- Heater-side terminal of a 16 A, 250 V switch, carrying the fixed contact.
- Datum: the moulded pad on which its upper face rests, z = 0; x across, y negative to the front.
- Tab: 6.3 x 0.8 mm to IEC 61210, centre x = 11.6, tip y = -38.8; receptacle pushed on with 80 N.
- Clamped at x = 12.5, y = -25.3 by one 2 mm rivet, between the pad and a shelf at z = -0.8.
- Fixed contact: 5 mm head, 2.6 mm shank as set, at x = 12.5, y = -17, seated at z = -2.8; pressed with up to 1 N.
- Moving spring above: underside z = -0.4, centred on y = -17, 8 mm wide up to x = 10.2, narrowing to 5 mm at x = 11.7.
- Side wall at x = 16.
- Front wall from y = -29.7 to -27.7; the terminal passes through it in a notch from x = 8.25 to 15.75.
- 300,000 a year; dry air.

Brass C260, 0.8 mm thick to suit the tab, is conductive and ductile enough for a tight step. A progressive die cuts and bends it, and tin protects the tab. Both tab faces are bevelled to lead the receptacle on.

The strip behind the tab is 7.1 mm wide and ends 0.45 mm from the side wall. It steps down 2.8 mm at 80 degrees, which puts the contact's seat at the right height in little length.

At full width that step would pass the wide part of the moving spring by only 0.2 mm. I cut away everything up to x = 12 there, where the spring has already narrowed. The waist left is 3.55 x 0.8 mm, so 16 A gives 5.6 A/mm².

Holes of 2.1 and 2.6 mm take the rivet and the contact's shank. The 80 N push puts 25 MPa of shear on the single rivet. It acts 0.9 mm beside the rivet. Should the clamp slip, the strip's rear end meets the side wall after 2.1 degrees, which moves the contact 0.3 mm sideways. When the receptacle is pulled off, the notch in the front wall, 0.2 mm clear of the strip on each side, stops the opposite turn at 2.6 degrees.

CAD program (CadQuery, mm):

```python
"""Contact terminal."""

from math import radians, tan
import cadquery as cq

PLAY = 0.1
SEAT_Z = 13.5
RIVET_X = 12.5
RIVET_Y = -25.3
PAD_H = 2.5
RIVET_D = 2
TAB_W, TAB_T, TAB_L, TAB_HOLE, TAB_CORNER, TAB_BEND, SHOULDER = 6.3, 0.8, 8, 1.65, 1.2, 0.65, 0.8
HOLE_AT, BEVEL_L, BEVEL = 4.5, 1, 10
CONTACT_X = 11.6
CONTACT_TIP = -38.8
FOOT_DROP = 1.9
CRANK_Y = -21.4
CRANK_SLOPE = 80
WAIST_X, WAIST_FRONT, WAIST_BACK = 12, -22.8, -19.4  # the crank keeps clear of the snap spring
BLADE_Y = -17
BLADE_T = 0.2
BLADE_W = 8
CONTACT_H = 1.2
CONTACT_HOLE = 2.6
BLADE_Z = SEAT_Z - TAB_T - FOOT_DROP - BLADE_T
FIXED_Z = BLADE_Z - 2 * CONTACT_H
CRANK_DROP = SEAT_Z - PAD_H - FIXED_Z
BEVEL_H = BEVEL_L * tan(radians(BEVEL))


def tab(x, tip):
    """A tab with its detent hole, and a bevel on both faces that leads the receptacle on."""
    blade = (
        cq.Workplane("XY", origin=(x, tip + TAB_L / 2, 0))
        .rect(TAB_W, TAB_L)
        .extrude(-TAB_T)
        .edges("|Z and <Y")
        .fillet(TAB_CORNER)
    )
    hole = cq.Workplane("XY", origin=(x, tip + HOLE_AT, 0)).circle(TAB_HOLE / 2).extrude(-TAB_T)
    bevels = (
        cq.Workplane("YZ", origin=(x, 0, 0))
        .polyline([(tip, 0), (tip, -BEVEL_H), (tip + BEVEL_L, 0)])
        .close()
        .polyline([(tip, -TAB_T), (tip + BEVEL_L, -TAB_T), (tip, BEVEL_H - TAB_T)])
        .close()
        .extrude(TAB_W, both=True)
    )
    return blade.cut(hole).cut(bevels)


def crank(x, start, y, drop, slope, end, width):
    """A terminal's finger of bent sheet that steps down."""
    foot = y + drop / tan(radians(slope))
    miter = TAB_T / 2 * tan(radians(slope / 2))
    top_outer, top_inner = (y + miter, 0), (y - miter, -TAB_T)
    foot_outer, foot_inner = (foot - miter, -drop - TAB_T), (foot + miter, -drop)

    def bends(a, b):
        return cq.selectors.NearestToPointSelector((x, *a)) + cq.selectors.NearestToPointSelector((x, *b))

    return (
        cq.Workplane("YZ", origin=(x, 0, 0))
        .polyline([
            (start, 0), top_outer, foot_inner, (end, -drop),
            (end, -drop - TAB_T), foot_outer, top_inner, (start, -TAB_T),
        ])
        .close()
        .extrude(width / 2, both=True)
        .edges(bends(top_outer, foot_outer))
        .fillet(TAB_BEND + TAB_T)
        .edges(bends(top_inner, foot_inner))
        .fillet(TAB_BEND)
    )


terminal = tab(CONTACT_X, CONTACT_TIP).union(
    crank(
        CONTACT_X + SHOULDER / 2,
        CONTACT_TIP + TAB_L,
        CRANK_Y,
        CRANK_DROP,
        CRANK_SLOPE,
        BLADE_Y + BLADE_W / 2,
        TAB_W + SHOULDER,
    )
)
for y, diameter in ((RIVET_Y, RIVET_D + PLAY), (BLADE_Y, CONTACT_HOLE)):
    terminal = terminal.cut(
        cq.Workplane("XY", origin=(RIVET_X, y, 0)).circle(diameter / 2).extrude(-CRANK_DROP - TAB_T)
    )
waist = cq.Workplane("XY", origin=(0, WAIST_FRONT, -CRANK_DROP - TAB_T)).box(
    WAIST_X, WAIST_BACK - WAIST_FRONT, CRANK_DROP + TAB_T, centered=False
)

result = terminal.cut(waist)
```
